- Four of these hold an electronics shelf above a robot's chassis plate: 1,200 a year.
- Lower face on the plate at z = 0, upper face under the shelf at z = 122 mm.
- Each end is held by an M5 × 12 button-head screw. The upper one passes 1.9 mm of shelf; the lower one passes 3 mm of plate, and at two posts another 1.5 mm of sheet.
- The screws are driven from outside, one end after the other, with the post standing free.
- One post also carries a cable tie.
- Shelf and boards weigh about 1 kg; shocks reach 5 g, so some 12 N a post in any direction.
- Dry, warm interior.

A round post would spin when the second screw is tightened. Hexagon bar gives flats for a spanner without any milling, so I saw 12.7 mm hexagon, face it to 122 and tap both ends.

The load hardly matters: 12 N at the far end of 122 mm is 1.5 N m, about 7 MPa in this section. The size comes from the thread, as 12.7 across flats leaves almost 4 mm of wall around an M5 and a broad face to stand on.

Aluminium cuts fast and needs no coating in a dry interior. The threads are 12 deep in 15 deep holes. The longest reach of a screw is 12 - 1.9 = 10.1, so none bottoms; the shortest is about 7.4, one and a half diameters. Both ends are alike, so a post cannot go in upside down. A 0.5 chamfer takes off the sharp corners.

The part in build123d (millimetres):

```python
"""Shelf post."""

from build123d import *

SILL_Z = 118
END_THREAD, END_DRILL, END_CHAMFER = 12, 15, 0.5  # M5 in the ends of the posts
SHELF_Z = 240
SHELF_POST_FLATS, SHELF_POST_D = 12.7, 14.7  # hexagon bar, and the circle round it
UP = (Align.CENTER, Align.CENTER, Align.MIN)
CUT = Mode.SUBTRACT


def rounds(points, d, z0, z1, plane=Plane.XY, mode=Mode.ADD):
    """Cylinders at points of a plane, from z0 to z1 along its normal."""
    with Locations(*[plane.location * Pos(*p, (z0 + z1) / 2) for p in points]):
        Cylinder(d / 2, abs(z1 - z0), mode=mode)


def tapped(points, d, core, thread, drilled, plane):
    """Blind tapped holes that go down from a plane."""
    rounds(points, d, -thread, 0, plane, CUT)
    rounds(points, core, -drilled, 0, plane, CUT)


r, long = SHELF_POST_D / 2, SHELF_Z - SILL_Z
with BuildPart() as post:
    Cylinder(r, long, align=UP)
    chamfer(post.edges().filter_by(GeomType.CIRCLE), END_CHAMFER)
    with BuildSketch():
        RegularPolygon(SHELF_POST_FLATS / 2, 6, major_radius=False)
    extrude(amount=long, mode=Mode.INTERSECT)
    for end in (Plane.XY.offset(long), Plane.YX):
        tapped([(0, 0)], 5, 4.2, END_THREAD, END_DRILL, end)

result = post.part
```
